Each of the gantry's two hollow posts needs a base by which it bolts to the truck's deck. The datum is the middle of the deck's cable slot.

The post is 3 mm sheet steel. Inside, its walls stand 83 mm ahead of the datum, 91 mm behind it and 17 mm outward. The inner side is open; stay within 20 mm there. The deck is 4 mm steel with 11 mm holes 55 mm ahead and behind. M10 x 16 bolts come up through them, because the post's inside can't be reached with a spanner. A cable bush, 50 x 19 mm, rises through the slot, and plugs follow it.

Allow 60 kg on each post, with 200 Nm fore and aft and 70 Nm sideways from braking and people leaning. 200 a year.

With bolts from below and no spanner inside, the base carries the threads. A 12 mm S235 plate takes all 12 mm of bolt that comes through the deck, or 1.2 diameters of M10.

The plate fills the post's inside, 172 x 34 mm, and is welded to its walls. Sideways is the hard direction: the plate tips about an edge only 17 mm from the bolts, so 70 Nm pulls them with 4.1 kN, about 2 kN each. That is light for M10. Fore and aft the bolts are far apart and carry less.

A slot of 51 x 20 mm clears the cable bush by 0.5 mm all round. Steel remains between the slot and each thread. The outline, slot and tap holes are laser-cut in one go; then the holes are tapped and the plate is coated with the post.

The part in CadQuery (millimetres):

```python
"""Post foot."""

import cadquery as cq

PLUG_WAY = 19
SHEET_T = 3
POST_Y = 392
POST_FRONT, POST_REAR = ((-452, 900), (-432, 1632)), ((-271, 900), (-305, 1632))
POST_MID = -366
POST_FOOT_T = 12
POST_BOLTS, POST_WAY_Y, POST_WAY = (-55, 55), 372, (50, PLUG_WAY)  # the last plug passes beside the other cables


def on_line(line, z):
    """The first coordinate of the line through two points, at height z."""
    (a, za), (b, zb) = line[:2]
    return a + (b - a) * (z - za) / (zb - za)


def post_room(z, play=0.3):
    """From and to where the inside of a post reaches along x."""
    return on_line(POST_FRONT, z) + SHEET_T + play, on_line(POST_REAR, z) - SHEET_T - play


x0, x1 = post_room(915, 0.8)
part = (
    cq.Workplane("XY", origin=(x0 - POST_MID, 0, 0))
    .box(x1 - x0, 2 * (POST_Y - SHEET_T - POST_WAY_Y), POST_FOOT_T, centered=(False, True, False))
    .edges("|Z")
    .fillet(4)
    .faces(">Z")
    .workplane(origin=(0, 0, 0))
    .pushPoints([(u, 0) for u in POST_BOLTS])
    .hole(10)
    .pushPoints([(0, 0)])
    .slot2D(*(size + 1 for size in POST_WAY))
    .cutThruAll()
)

result = part
```
